Each front wheel of a light cart is guided by a lower arm made of two mirrored legs, and this is one leg. Its inner end is welded to a pivot tube, 32 mm across and 141.6 long, that lies along the cart; 185 mm outboard, an M12 bolt clamps a 41 mm long sleeve between the two legs, and a flat web is welded between them from 24 to 155 mm outboard. Hard braking puts 2.2 kN along the cart on the outer bolt, and cornering 2.5 kN across it. The arm works in spray and grit, and 240 legs are needed a year.

The legs must stand wide at the pivot tube and close to 41 mm at the bolt. I cut a strip of 5 mm S235, 44 mm high, and crank it twice. Its middle runs 60 mm from the arm's centre plane at the tube and 23 mm at the bolt, which leaves exactly 41 between the faces.

With the legs 120 mm apart, braking gives 2.2 kN × 185 / 120 = 3.4 kN along each, only 15 MPa on 220 mm². The thickness is set by the last 30 mm beyond the web. There each leg bends by 1.1 kN × 30 = 33 N m on 44 × 5² / 6 = 183 mm³, or 180 MPa against 235. Plate of 4 mm would reach about 280.

A 32.2 mm hole takes the tube, which stands out 8 mm beyond the leg for its weld. The bolt hole is 12.3 mm. One bent shape, turned over, serves all four places.

CAD program (build123d, mm):

```python
"""Wishbone leg."""

import math
from build123d import *

Z = Vector(0, 0, 1)
PLATE = 5
RAIL_X = 200
PIVOT_HOLE = 12.3
STRUT_X = 385
ARM_L = STRUT_X - RAIL_X
PIVOT_TUBE = (32, 4, 141.6)
ARM_LEG, ARM_H = ((-22, 60), (40, 60, 10.5), (140, 23, 10.5), (ARM_L + 22, 23)), 44


def trail(corners, closed=False):
    """Lines through the corners, with an arc at each that has a radius."""
    points, spans = [Vector(c[0], c[1]) for c in corners], []
    for k, (corner, p) in enumerate(zip(corners, points)):
        if len(corner) < 3 or corner[2] <= 0:
            spans.append((p,))
            continue
        a, b = (points[k - 1] - p).normalized(), (points[(k + 1) % len(points)] - p).normalized()
        half, r = math.radians(a.get_angle(b)) / 2, corner[2]
        spans.append((p + a * (r / math.tan(half)), p + (a + b).normalized() * (r / math.sin(half) - r), p + b * (r / math.tan(half))))
    edges = []
    for span, after in zip(spans, spans[1:] + [spans[0] if closed else None]):
        if len(span) == 3:
            edges.append(Edge.make_three_point_arc(*span))
        if after and (after[0] - span[-1]).length > 1e-6:
            edges.append(Edge.make_line(span[-1], after[0]))
    return Wire(edges)


def anticlockwise(corners):
    corners = list(corners)
    return corners if sum(a[0] * b[1] - a[1] * b[0] for a, b in zip(corners, corners[1:] + corners[:1])) > 0 else corners[::-1]


def shifted(corners, by, closed=False):
    """The parallel line, so far to the left."""
    points, out = [Vector(c[0], c[1]) for c in corners], []
    for k, (corner, p) in enumerate(zip(corners, points)):
        a, b = (p - points[k - 1]).normalized(), (points[(k + 1) % len(points)] - p).normalized()
        if not closed:
            a, b = (b if k == 0 else a), (a if k == len(points) - 1 else b)
        q = p + Z.cross(a + b) * (by / (1 + a.dot(b)))
        out.append((q.X, q.Y, *(r - by * math.copysign(1, a.cross(b).Z) for r in corner[2:])))
    return out


def outline(corners, inset=0):
    return Face(trail(shifted(anticlockwise(corners), inset, True), True))


def strip(line, width):
    """The outline of a band along a line: the section of a bent sheet."""
    return shifted(line, width / 2) + shifted(line, -width / 2)[::-1]


def rectangle(u0, u1, v0, v1, r=0):
    return [(u, v, r) if r else (u, v) for u, v in ((u0, v0), (u1, v0), (u1, v1), (u0, v1))]


def front_view(y=0):
    return Plane.XZ.offset(-y)


def pad(corners, start, end, plane=Plane.XY, mode=Mode.ADD, taper=0):
    """Extrudes an outline between two heights over a plane."""
    extrude(plane.offset(start) * outline(corners), amount=end - start, dir=plane.z_dir, taper=taper, mode=mode)


def rod(a, b, d, mode=Mode.ADD):
    way = Vector(b) - Vector(a)
    add(Solid.make_cylinder(d / 2, way.length, Plane(Vector(a), z_dir=way)), mode=mode)


with BuildPart() as leg:
    pad(strip(ARM_LEG, PLATE), -ARM_H / 2, ARM_H / 2)
    pad(rectangle(ARM_LEG[0][0], ARM_LEG[-1][0], -ARM_H / 2, ARM_H / 2, 20), -80, 0, front_view(), Mode.INTERSECT)
    rod((0, 0, 0), (0, 80, 0), PIVOT_TUBE[0] + 0.2, Mode.SUBTRACT)
    rod((ARM_L, 0, 0), (ARM_L, 80, 0), PIVOT_HOLE, Mode.SUBTRACT)

result = leg.part
```
